A walking robot's leg hangs from its hip servo by this piece. The hip axis is vertical and is the datum; y runs to the rear.

Above it lies the servo's horn, held by two M1.6 screws 6 mm left and right of the axis. The horn's M2 centre screw, head 4 mm across, is driven from below after the leg is built.

Below it stand two upright plates, each 17 mm wide and 3 mm thick, with their middles at y −25.3 and y 11. Each has two tabs on its upper edge, 3 × 3 mm and 1.5 mm high, 10.6 mm apart, and an M3 nut on its centreline for a screw from above.

A pupil leaning on the robot puts 50 N down through the horn. The hip turns 30° each way. Make 10,000 a year, for indoor use.

This is a short beam: 50 N at the hip, carried by supports 25.3 mm in front and 11 mm behind. The bending moment is 50 × 25.3 × 11 / 36.3 = 383 N·mm, and it peaks exactly where the horn's holes take 8.6 of the 17 mm width.

A plain 3 mm plate would see 383 / 12.6 = 30 MPa there, too near the 40 MPa or so at which ABS yields. A pad 0.7 mm thick under the hip brings it to about 22 MPa. The pad stops short of the rear tabs.

I mould it in ABS, so pad and pockets cost nothing extra. The four tab pockets are 3.3 mm square and 1.8 mm deep. They locate the uprights, and the M3 screws only clamp. The plate runs 3 mm past each upright, which leaves a wall round the pockets. The 5 mm centre hole passes the horn's screw head.

The model, in build123d:

```python
"""Leg top. The hip axis is at the origin."""

from build123d import *

LEG_T = 3  # red plates
EDGE_R = 0.6  # round on the rim of every plate
M3_HOLE = 3.4
PIN_SCREW_HOLE = 1.8  # for the M1.6 screws of horns and elbows
SIDES = (1, -1)  # left, right
HORN_SCREW_R, HORN_SPARE_R = 6, 8.2
HORN_CENTRE_HOLE, HORN_SPARE_HOLE = 5, 1.2
HIP_Y = 2.5
LEG_W = 17
LEG_FRONT_Y = -24.3
LEG_LEDGE = 3
SOLE_CORNER_R = 2
REAR_UPRIGHT_Y = 17.5  # from the robot's middle to the inner face of the foot's own rear plate, which stands behind the leg
SLEEVE_L = 6
PIVOT_END_PLAY = 0.5
LEG_REAR_Y = REAR_UPRIGHT_Y - SLEEVE_L + PIVOT_END_PLAY + LEG_T  # outer face
HIP_PAD_L, HIP_PAD_H = 17, 0.7  # thickens the leg's top plate where the horn's holes weaken it
TAB_W, TAB_H, TAB_PITCH, TAB_PLAY = 3, 1.5, 10.6, 0.3
HANGING = (Align.CENTER, Align.CENTER, Align.MAX)


def round_rim(plate):
    """Rounds both edges of a plate's outline."""
    ends = plate.faces().sort_by(Axis.Z)
    fillet(ends[0].outer_wire().edges() + ends[-1].outer_wire().edges(), EDGE_R)


def holes(d, points):
    with Locations(*points):
        Hole(d / 2)


def horn_seat(turn=0, spares=True):
    """Holes for a horn at the origin, its two screws on the y axis until turned."""
    with Locations(Rot(0, 0, turn)):
        Hole(HORN_CENTRE_HOLE / 2)
        holes(PIN_SCREW_HOLE, [(0, s * HORN_SCREW_R) for s in SIDES])
        if spares:
            holes(HORN_SPARE_HOLE, [(0, s * HORN_SPARE_R) for s in SIDES])


def tab_pockets(points):
    with Locations(*points):
        with GridLocations(TAB_PITCH, 0, 2, 1):
            Box(TAB_W + TAB_PLAY, LEG_T + TAB_PLAY, 2 * (TAB_H + TAB_PLAY), mode=Mode.SUBTRACT)


LEG_SCREW_Y = (LEG_FRONT_Y + LEG_T / 2, LEG_REAR_Y - LEG_T / 2)

with BuildPart() as plate:
    with BuildSketch():
        with Locations((0, (LEG_FRONT_Y + LEG_REAR_Y) / 2 - HIP_Y)):
            RectangleRounded(LEG_W, LEG_REAR_Y - LEG_FRONT_Y + 2 * LEG_LEDGE, SOLE_CORNER_R)
    extrude(amount=LEG_T)
    round_rim(plate)
    Box(LEG_W - 2 * EDGE_R, HIP_PAD_L, HIP_PAD_H, align=HANGING)
    horn_seat(90, spares=False)
    screws = [(0, y - HIP_Y) for y in LEG_SCREW_Y]
    holes(M3_HOLE, screws)
    tab_pockets(screws)

result = plate.part
```
